After a stator is wound, each slot still has an open mouth and two coils of different phases facing each other across a 3.8 mm lane. This part closes the mouth and keeps the phases apart. It slides in endwise and is then varnished in place.

Heights are from the shaft axis, measured along the middles of the two neighbouring teeth, which stand 15° either side of the slot. The slot liner's two lips present their faces at 55.87 mm, with a gap of 5.0 mm between them. The coils' first turns begin at 56.7 mm. The liner's floor is at 71.63 mm. The iron is 84 mm long and the liner 88.6 mm. The winding may reach 155 °C and runs on 151 V. We use 60,000 a year.

Two jobs in one slot suggest a T: a head across the mouth and a web between the coils. The section is constant, so it is drawn as a PPS-GF40 profile and sawn to length. The material insulates and stands 155 °C.

The head is bent to the 15° slope of both lips, so it lies flat on them. It is 8.4 mm wide and laps each lip by 1.7 mm. Only 0.83 mm is free between the lips and the first turns, and a drawn profile varies by about 0.1 mm. At 0.8 mm the thickest heads would be 0.07 mm over and scrape the enamel of the first turns. The head is therefore 0.6 mm thick, which leaves at least 0.13 mm.

The web is 1 mm thick and leaves 1.4 mm to the coil on each side, so it slides in past slightly uneven turns. It ends at 71.2 mm, short of the liner's floor, and the whole section is 16.8 mm high. A profile of this height varies by about 0.2 mm. A web up to 71.5 mm would have a play of only about 0.15 mm in all, so the tallest would jam; this one has about 0.45 mm, which leaves the tallest 0.25 mm. It still ends level with the last turns. At 88.6 mm the wedge is as long as the liner and stands 2.3 mm past the iron at both ends, where the wires turn over.

The part in build123d (millimetres):

```python
"""Slot wedge."""

from math import cos, radians, sin
from build123d import *

STACK_L = 84
TEETH = 12
TIP_U = 55.5
YOKE_U = 72
CAP_T = 2.4
CAP_PLAY = 0.1
LINER_T = 0.35
LINER_PLAY = 0.02
LINER_L = STACK_L + 2 * (CAP_T - CAP_PLAY)  # the liner stands 2.3 out of the iron at both ends, and the wedge is as long
WEDGE_W, WEDGE_T, WEDGE_WEB = 8.4, 0.6, 1  # the thickest head still clears the first turns
WEB_CLEAR = 0.8  # from the yoke to the web's end, so that the tallest profile still slides in
HALF_SLOT = 180 / TEETH


def outline(points, plane=Plane.XY):
    """A closed outline; a corner with a third number is rounded by it."""
    with BuildSketch(plane) as sketch:
        with BuildLine():
            Polyline(*[p[:2] for p in points], close=True)
        make_face()
        for x, y, radius in (p for p in points if len(p) == 3):
            fillet(sketch.vertices().sort_by_distance((x, y, 0))[0], radius)
    return sketch.sketch


def wedge_section():
    """A head that lies on both lips of the liner and shuts the slot's mouth, and a web that parts the two phases."""
    under = TIP_U + 2 * LINER_PLAY + LINER_T
    along = lambda u, y: (u - y * sin(radians(HALF_SLOT))) / cos(radians(HALF_SLOT))
    half = [(along(under, WEDGE_W / 2), WEDGE_W / 2), (along(under + WEDGE_T, WEDGE_W / 2), WEDGE_W / 2), (along(under + WEDGE_T, WEDGE_WEB / 2), WEDGE_WEB / 2),
            (along(YOKE_U - WEB_CLEAR, WEDGE_WEB / 2), WEDGE_WEB / 2)]
    return [(along(under, 0), 0), *half, *[(x, -y) for x, y in half[::-1]]]


with BuildPart() as wedge:
    extrude(outline(wedge_section()), LINER_L / 2, both=True)

result = wedge.part
```
